- Closes the rear end of a robot's base and carries its connections. 500 a year, indoors.
- Positions are (across from the middle, up from the bed plate), in mm, seen from behind.
- Base end: 148 high, at least 172 wide; M4 threads at (±73, 9.5), (±73, 58), (±73, 137).
- Round power socket at (46, 110): body 34.9, four M3 screws on a 34.9 square.
- 25-pin D-sub at (−46, 110): shell 41.3 × 10.7, screws 47 apart. 15-pin D-sub at (−12, 90): shell 27.6 × 10.7, screws 33.3 apart.
- Inside: two plug brackets, M3 screws at (±40, 71) and (±52, 71); a circuit board on four M3 standoffs at (±45, 22) and (±45, 56).
- Outside: air bracket, M3 screws at (7, 29) and (7, 47).
- M4 earth screw at (8, 72), which needs bare metal.
- Plugs are pushed and pulled by hand.

The panel is a flat plate with many openings, so it is laser-cut from 2 mm DC01 and needs no tool. Steel of that thickness takes self-clinching nuts and standoffs, so the air bracket and the board need no loose nuts.

The outline is 160 × 137 mm with 6 mm corners. It covers all six base threads and stays inside the base's end, from 5 to 142 mm up.

The power socket gets a 35.7 mm hole. Each D-sub opening is 0.65 mm larger than its shell all round, and one slot through it makes both screw holes. The two D-sub openings stand 8 mm apart in height, so a sound strip of sheet remains between them.

Holes for the air bracket's nuts and the board's standoffs are 4.2 mm, to press these in. The plug brackets' screws pass through 3.4 mm holes.

The plate is tumbled to take off the burrs, then powder-coated, with the earth point and the press-in holes masked.

CAD program (build123d, mm):

```python
"""Rear panel."""

import math
from build123d import *

CLEARANCE = {3: 3.4, 4: 4.5, 5: 5.5, 6: 6.6, 8: 9, 12: 13.5}  # ISO 273
SHEET = 2
CLINCH = {3: (4.2, 6.3, 1.5), 4: (5.4, 7.9, 2)}  # self-clinching nuts: hole, body, height
PANEL_W, PANEL_H, PANEL_Z, PANEL_R = 160, 137, 73.5, 6
PANEL_SCREWS = [(y, z) for y in (-73, 73) for z in (9.5, 58, 137)]
POWER_SOCKET_AT = (46, 110)
POWER_SOCKET_HOLE = 35.7
POWER_SOCKET_PITCH = 34.9
DSUB_25 = dict(pins=25, male=False, flange=53, pitch=47, front=38.4, rear=41.3)  # IEC 60807 size 3, for the hand
DSUB_15 = dict(pins=15, male=True, flange=39.2, pitch=33.3, front=26, rear=27.6)  # IEC 60807 size 2, for the encoders
DSUB_REAR_H = 10.7
DSUB_R = 2.6
DSUB_SLOPE = 80
DSUB_PLAY = 0.65
HAND_INLET_AT, ENCODER_INLET_AT = (-POWER_SOCKET_AT[0], POWER_SOCKET_AT[1]), (-12, 90)
PLUG_BRACKET = dict(width=24, foot=19, height=55, tab=46, screws=[(-6, 6), (6, 6)])
PLUG_BRACKET_Z = 65
AIR_BRACKET = dict(width=54, foot=24, height=26, tab=0, screws=[(-9, 9), (9, 9)])
AIR_BRACKET_AT = (-2, 38)
EARTH_AT = (8, 72)
BOARD_AT = (0, 39)
STANDOFF_HOLE = 4.2
BOARD_SCREWS = [(i * 45, j * 17) for i in (-1, 1) for j in (-1, 1)]


def tan(degrees):
    return math.tan(math.radians(degrees))


POWER_SOCKET_SCREWS = [(i * POWER_SOCKET_PITCH / 2, j * POWER_SOCKET_PITCH / 2) for i in (-1, 1) for j in (-1, 1)]
PLUG_BRACKETS_AT = [(at[0], PLUG_BRACKET_Z) for at in (POWER_SOCKET_AT, HAND_INLET_AT)]
AIR_BRACKET_PLACE = Pos(*AIR_BRACKET_AT) * Rot(0, 0, -90)


def shifted(points, by):
    return [(x + by[0], y + by[1]) for x, y in points]


def d_shell(length, height, r):
    """The D of a D-sub connector, by its sizes over all."""
    with BuildSketch() as outline:
        Trapezoid(length + 2 * r * (1 / tan(DSUB_SLOPE / 2) - 1), height, DSUB_SLOPE)
        fillet(outline.vertices(), r)
    return outline.sketch


def dsub_cutout(size):
    """The opening for a D-sub that is mounted from the front, with a slot to each screw."""
    with BuildSketch() as cutout:
        add(d_shell(size["rear"] + 2 * DSUB_PLAY, DSUB_REAR_H + 2 * DSUB_PLAY, DSUB_R + DSUB_PLAY))
        SlotCenterToCenter(size["pitch"], CLEARANCE[3])
    return cutout.sketch


def panel_outline():
    with BuildSketch() as outline:
        with Locations((0, PANEL_Z)):
            RectangleRounded(PANEL_W, PANEL_H, PANEL_R)
        with Locations(*PANEL_SCREWS):
            Circle(CLEARANCE[4] / 2, mode=Mode.SUBTRACT)
    return outline.sketch


with BuildPart() as panel:
    extrude(panel_outline(), SHEET)
    with BuildSketch():
        with Locations(POWER_SOCKET_AT):
            Circle(POWER_SOCKET_HOLE / 2)
            with Locations(*POWER_SOCKET_SCREWS):
                Circle(CLEARANCE[3] / 2)
        for at, size in ((HAND_INLET_AT, DSUB_25), (ENCODER_INLET_AT, DSUB_15)):
            with Locations(at):
                add(dsub_cutout(size))
        with Locations(*PLUG_BRACKETS_AT), Locations(*PLUG_BRACKET["screws"]):
            Circle(CLEARANCE[3] / 2)
        with Locations(AIR_BRACKET_PLACE), Locations(*AIR_BRACKET["screws"]):
            Circle(CLINCH[3][0] / 2)
        with Locations(EARTH_AT):
            Circle(CLEARANCE[4] / 2)
        with Locations(*shifted(BOARD_SCREWS, BOARD_AT)):
            Circle(STANDOFF_HOLE / 2)
    extrude(amount=SHEET, mode=Mode.SUBTRACT)

result = panel.part
```
